- Button that holds the two halves of a plastic shin cover together at the back of a prosthetic leg. Two on each leg, so 4,000 a year.
- The halves meet on the screw's axis. Each carries half of a round stud. Closed, they form one stud 10 mm across and 1.5 mm high, on a flat pad 15 mm across. At the upper button the cover's curved skin rises about 0.35 mm above the pad's top edge.
- An M3 countersunk screw goes through the middle of the stud into the metal frame behind.
- Wearers and clinics open it now and then.
- It is in plain view and rubs against trousers, so nothing may catch cloth.
- Sweat, rain and mud.

If a cap fits over both half studs at once, the halves can't part sideways, and a single screw does the whole job. The recess is 10.2 mm across, 0.1 mm clear all round, and 1.7 mm deep, 0.2 mm more than the stud is high, so that the rim lands on the pad and not the stud. A recess only as deep as the stud is too shallow to seat surely: a stud moulded 0.1 mm too high lifts the rim off the pad by as much, and cloth can catch in the gap.

At the upper button the rim also meets the cover's skin, about 0.35 mm before it reaches the pad. I've asked the cover's designer to raise that pad by 0.5 mm, stud and all, which puts it about 0.15 mm above the skin. Until that is done, the upper button can't seat. An M3 x 12 screw still reaches 4 mm into the frame there.

I turn it from 6061 bar and anodise it. All its surfaces are round about one axis, so one set-up on the lathe makes nearly everything, and the metal rim won't wear as the button is taken off and put back.

The outside matches the 15 mm pad. At 4 mm thick it leaves 2.3 mm over the recess, enough to sink the M3 head flush with 0.65 mm of straight hole below the cone. The outer edge is rounded to 2.5 mm so that cloth slides over it.

The part in FreeCAD (millimetres):

```python
"""Closure."""

import FreeCAD as App
import Part
from FreeCAD import Vector

CLOSURE_D = 15
CLOSURE_THICK = 4
CLOSURE_STUD = (10, 1.5)
STUD_GAP = 0.2  # the recess is that much deeper than the stud, so that the rim lands on the pad

r, (stud, high) = CLOSURE_D / 2, CLOSURE_STUD
deep = high + STUD_GAP

closure = Part.makeCylinder(r, CLOSURE_THICK)
top_edge = [e for e in closure.Edges if abs(e.CenterOfMass.z - CLOSURE_THICK) < 1e-6]
closure = closure.makeFillet(2.5, top_edge)

# its recess holds the half studs of both protector halves together
closure = closure.cut(Part.makeCylinder(stud / 2 + 0.1, deep))

# countersunk screw hole
closure = closure.cut(Part.makeCylinder(1.7, CLOSURE_THICK))
closure = closure.cut(Part.makeCone(1.7, 3.35, 1.65, Vector(0, 0, CLOSURE_THICK - 1.65)))

result = closure.removeSplitter()
Part.show(result)
```
